Between every two cells of an air-cooled battery row goes a spacer that also carries them. Datum: middle of the cell's underside; y across, z up.

- Cells: 120 x 14 x 65 mm, dropped or pushed in along the row, pitch 17.4 mm. Each face needs an air gap of 1.2 mm.
- Air comes from below, between foam-topped rails at y ±52, z -3. It must leave sideways near the top; above z 65 is closed.
- Steel straps, 30 x 2.66 mm, run along both sides at z 32, inner faces at y ±62.
- A gas duct lies over the cells. Hold it down by its shoulders, 19 mm apart and 1 mm wide, 10 mm above the cells' tops; its lower edge lies 8 mm below the shoulders and must not sink more than 0.5 mm further while it is pressed in. What holds it must fit in a tunnel 23 mm wide, which is laid over it once the duct is in, and ends 14.5 mm above the cells' tops.

The row is clamped with 2 kN. Must not feed a fire. -30 to 50 °C. 54 a pack: 10.8 million a year.

The pitch leaves 3.4 mm between cells. A 1 mm web in the middle gives 1.2 mm of air on both faces. Nine upright ribs, 1.2 mm wide, keep the gaps open and pass the clamping on: together they are 462 mm long, so 2 kN presses with 2,000 / 554 = 3.6 MPa at most, which PP bears.

Half a cradle on each side carries the neighbouring cells on two narrow ridges, with 0.3 mm of play a side and a 20° lead-in. It stops 0.2 mm short of the next frame, so the ribs take the clamping, not the cradles. Its side walls end at z 49; air leaves above them, under a bar that closes the top.

Ledges keep each strap at its height. Two claws snap over the duct's shoulders, and a step at their roots limits its travel. Everything draws along the row, so the mould needs no slides, which counts at 10.8 million a year. The PP is flame-retardant.

The model, in FreeCAD:

```python
"""Cell frame. A ribbed web between two cells, with half a cradle for each, open at the top, and two claws for the gas duct.
y and z start at the middle of the cells' undersides, x at the middle of the web: the cells' middles lie at x = -8.7 and 8.7."""

import math
import FreeCAD as App
import Part
from FreeCAD import Vector

SIDES = (-1, 1)
FINE_DRAFT = 0.5
WALL = 2
THIN_WALL = 1.5
THIN_ROOT = 0.5
CELL_T = 14
CELL_W = 120
CELL_H = 65
WEB = 1
AIR_GAP = 1.2
SPACER = WEB + 2 * AIR_GAP
FRAME_HALF, FRAME_FOOT, RAIL_Y, SEAL_T = 62, 3, 52, 2
CELL_PLAY, CRADLE_LEAD = 0.3, (2, 20)  # a side in its cradle; the lead-in's length and angle
GAS_HALF = 9.5
GAS_SHOULDER = 10
GAS_STOP = SEAL_T - 0.5 - GAS_SHOULDER  # a ledge at each claw's root: the duct is pressed this far to latch, and can't crush its seal
DUCT_CLAW = [(-0.8, -GAS_SHOULDER), (-0.8, GAS_STOP), (0.1, GAS_STOP), (0.1, 0), (-0.8, 0), (-0.8, 0.6), (0.7, 3.5), (1.6, 3.5),
             (1.6, -GAS_SHOULDER)]  # from the shoulder's edge
STRAP_Z = 32
STRAP_W = 30
FRAME_GAP = 0.2


def outline(points, x):
    """A closed wire through corners (y, z), at x."""
    return Part.makePolygon([Vector(x, y, z) for y, z in [*points, points[0]]])


def grown(points, amount):
    """A counterclockwise outline of square corners, with each side moved out."""
    out = []
    for before, here, after in zip([points[-1], *points], points, [*points[1:], points[0]]):
        p = Vector(0, *here)
        a, b = (p - Vector(0, *before)).normalize(), (Vector(0, *after) - p).normalize()
        p = p + (a + b).cross(Vector(1, 0, 0)) * amount
        out.append((p.y, p.z))
    return out


def box(u0, u1, v0, v1):
    return [(u0, v0), (u1, v0), (u1, v1), (u0, v1)]


def plate(points, thickness):
    """An outline extruded to both sides of the frame's middle."""
    return Part.Face(outline(points, -thickness / 2)).extrude(Vector(thickness, 0, 0))


def tapered(points, x, length, taper):
    """An outline extruded from x, narrowing by the taper's angle."""
    end = grown(points, -abs(length) * math.tan(math.radians(taper)))
    return Part.makeLoft([outline(points, x), outline(end, x + length)], True, True)


seat, lug, low, high = CELL_W / 2 + CELL_PLAY, FRAME_HALF + 3, STRAP_Z - STRAP_W / 2 - 0.1, STRAP_Z + STRAP_W / 2 + 0.1
floor, lip, reach, (lead, flare) = THIN_WALL - FRAME_FOOT, RAIL_Y - 6, (CELL_T - FRAME_GAP) / 2, CRADLE_LEAD
cradle = [(lip, -FRAME_FOOT), (FRAME_HALF, -FRAME_FOOT), (FRAME_HALF, low - WALL), (lug, low - WALL), (lug, low), (FRAME_HALF, low),
          (FRAME_HALF, high), (lug, high), (lug, high + WALL), (seat, high + WALL), (seat, floor),
          *((RAIL_Y + s * THIN_WALL / 2, z) for s, z in ((1, floor), (1, 0), (-1, 0), (-1, floor))), (lip, floor)]

web = plate(box(-seat - 1, seat + 1, -WALL, CELL_H), WEB)
bars = [plate(box(-FRAME_HALF, FRAME_HALF, CELL_H - WALL, CELL_H), SPACER)]
for k in range(-4, 5):  # air rises between the ribs and leaves over the cradle's sides
    bars.append(plate(box(12 * k - 0.6, 12 * k + 0.6, 0, 58 - 3 * abs(k)), SPACER))
frame = web.multiFuse(bars).removeSplitter()

# the sharp hollow edges: around each rib, and around the web under the top bar
roots = []
for e in frame.Edges:
    c = e.CenterOfMass
    on_web = abs(abs(c.x) - WEB / 2) < 1e-4 and abs(c.y) < seat and c.z > -WALL / 2
    at_end = abs(abs(c.y) - seat - 1) < 1e-4 and abs(c.z - CELL_H + WALL) < 1e-4
    if on_web or at_end:
        roots.append(e)
frame = frame.makeFillet(THIN_ROOT, roots)

parts = []
for section in (cradle, [(-y, z) for y, z in reversed(cradle)]):
    parts.append(plate(section, SPACER))
    for s in SIDES:  # they stop short of the next frame, so that the ribs press the cell
        parts.append(tapered(section, s * SPACER / 2, s * reach, FINE_DRAFT))
for s in SIDES:
    parts.append(plate([(s * (GAS_HALF + y), CELL_H + GAS_SHOULDER + z) for y, z in DUCT_CLAW], SPACER))
frame = frame.multiFuse(parts)
for s in SIDES:
    frame = frame.cut(tapered(box(-seat, seat, 0, CELL_H), s * (SPACER / 2 + reach - lead), s * lead, -flare))

result = frame.removeSplitter()
Part.show(result)
```
